- Closes the oil-filled spur gear housing on a robot's elbow. Datum: the housing's flat joint and the wheel's axis.
- Wheel: 122 mm across, standing 1 mm out of the joint; its end screw reaches 13 mm out.
- Pinion: axis 24 mm forward and 68 mm down, 26 mm across, 5 mm out; its end screw reaches 12 mm.
- The housing's opening has a radius of 64 mm round the wheel and 17 mm round the pinion, joined by tangents.
- M4 threads in its rim, forward and up from the wheel's axis: (-67, -27), (-67, 27), (-27, 67), (27, 67), (67, 27), (66, -28), (50, -73), (0, -87).
- The rim reaches 73 mm forward, back and up, and 95 mm down.
- No oil may leak; spray and knocks from outside.
- 400 a year.

The inside follows the gears: a teardrop like the housing's opening, 14 mm deep. That clears the wheel's end screw by 1 mm. The roof over it is 4 mm thick, which makes the cover 18 mm high.

It is sand cast in A356, which suits 400 a year and gives a stiff rim for the seal. Outside and inside both taper toward the top, so the pattern draws from the sand without a separate core. The outside follows the housing's rim and then slopes in to 86 % of its size.

Only the joint is milled, flat for liquid gasket. Its depth must be set 14 mm from the roof's inside, not from the outside: a sand-cast roof can be off by 1 mm, which is all the room that the wheel's end screw has. Eight M4 screws round the edge press it. Seven of the gaps between them are 48 to 57 mm, but the one down and back is 90 mm. The rim there is 9 mm wide and 14 mm high (I = 2058 mm⁴). If the warm housing builds up 0.2 bar, that lifts the rim with 0.65 N/mm, and it bows by 5 x 0.65 x 90⁴ / (384 x 72000 x 2058) = 0.004 mm, so the gasket stays shut. Their heads sit in counterbores just 5 mm above the joint, so M4 x 14 screws reach 9 mm into the housing and nothing stands out of the slope. The outside is painted, with the joint masked.

The part in CadQuery (millimetres):

```python
"""J4 drive cover. x is forward and z up; the joint lies at y = 146, the wheel's axis at x = 46, z = 161, and the cover rises toward +y."""

import math
import cadquery as cq

ELBOW_RISE = 195
STOCK = 2.5
CLEARANCE = {3: 3.4, 4: 4.5, 5: 5.5, 6: 6.6, 8: 9, 10: 11}
COUNTERBORE = {3: 6, 4: 8, 5: 10, 6: 11, 8: 14, 10: 18}
ORIGIN = (0, 0)


def polar(radius, angle, centre=ORIGIN):
    return centre[0] + radius * math.cos(math.radians(angle)), centre[1] + radius * math.sin(math.radians(angle))


def outline(plane, corners):
    """A wire through corners (u, v, radius)."""
    spots = [cq.Vector(u, v) for u, v, _ in corners]
    for k, (here, (_, _, radius)) in enumerate(zip(spots, corners)):
        back = (spots[k - 1] - here).normalized()
        ahead = (spots[(k + 1) % len(spots)] - here).normalized()
        half = back.getAngle(ahead) / 2
        run = radius / math.tan(half)
        start, end = here + back * run, here + ahead * run
        middle = here + (back + ahead).normalized() * (radius / math.sin(half) - radius)
        plane = plane.lineTo(start.x, start.y) if k else plane.moveTo(start.x, start.y)
        plane = plane.threePointArc((middle.x, middle.y), (end.x, end.y))
    return plane.close().val()


def teardrop(plane, centre, radius, small_centre, small_radius):
    """Two circles and their outer tangents."""
    du, dv = small_centre[0] - centre[0], small_centre[1] - centre[1]
    along, spread = math.degrees(math.atan2(dv, du)), math.degrees(math.acos((radius - small_radius) / math.hypot(du, dv)))
    large = [polar(radius, along + a, centre) for a in (spread, 180, -spread)]
    small = [polar(small_radius, along + a, small_centre) for a in (-spread, 0, spread)]
    return (
        plane.moveTo(*large[0])
        .threePointArc(large[1], large[2])
        .lineTo(*small[0])
        .threePointArc(small[1], small[2])
        .close()
        .val()
    )


J4_SHAFT_AT = (46, ELBOW_RISE - 34)  # x, z
J4_MOTOR_AT = polar((24 + 120) / 2, -70.5, J4_SHAFT_AT)
DRIVE_FACE = 146
DRIVE_END = 164
DRIVE_CROWN = [(119, 131, 8), (119, 191, 8), (76, 234, 8), (16, 234, 8), (-27, 191, 8), (-27, 131, 8)]
DRIVE_PLAN = [(36, 66, 8), (80, 66, 10), (112, 92, 10), *DRIVE_CROWN]
DRIVE_ROOM = (64, 17)
DRIVE_COVER_BOLTS = [(-21, 134), (-21, 188), (19, 228), (73, 228), (113, 188), (112, 133), (96, 88), (46, 74)]
BOLT_SIZE = 4
BOLT_GRIP = 5


def level(height):
    """The plane at a height above the joint; places on it are (x, z)."""
    return cq.Workplane("XZ", origin=(0, DRIVE_FACE + height, 0))


def drive_room(height, less=0):
    return teardrop(level(height), J4_SHAFT_AT, DRIVE_ROOM[0] - less, J4_MOTOR_AT, DRIVE_ROOM[1] - less)


def shrunk(height, part):
    corners = [(J4_SHAFT_AT[0] + (u - J4_SHAFT_AT[0]) * part, 150 + (v - 150) * part, r) for u, v, r in DRIVE_PLAN]
    return outline(level(height), corners)


height = DRIVE_END - DRIVE_FACE
skin = cq.Solid.makeLoft([shrunk(-STOCK, 1), shrunk(8, 0.995), shrunk(height, 0.86)], True)
room = cq.Solid.makeLoft([drive_room(-8), drive_room(4, 0.5), drive_room(height - 4, 5)], True)

# the joint face, milled right across
flat = level(0).center(46, 147).rect(152, 180).extrude(STOCK + 1)

# clearance holes under counterbores
counterbores = level(height).pushPoints(DRIVE_COVER_BOLTS).circle(COUNTERBORE[BOLT_SIZE] / 2).extrude(height - BOLT_GRIP)
holes = level(BOLT_GRIP).pushPoints(DRIVE_COVER_BOLTS).circle(CLEARANCE[BOLT_SIZE] / 2).extrude(BOLT_GRIP)

result = (
    cq.Workplane(obj=skin)
    .cut(cq.Workplane(obj=room))
    .cut(flat)
    .cut(counterbores)
    .cut(holes)
)
```
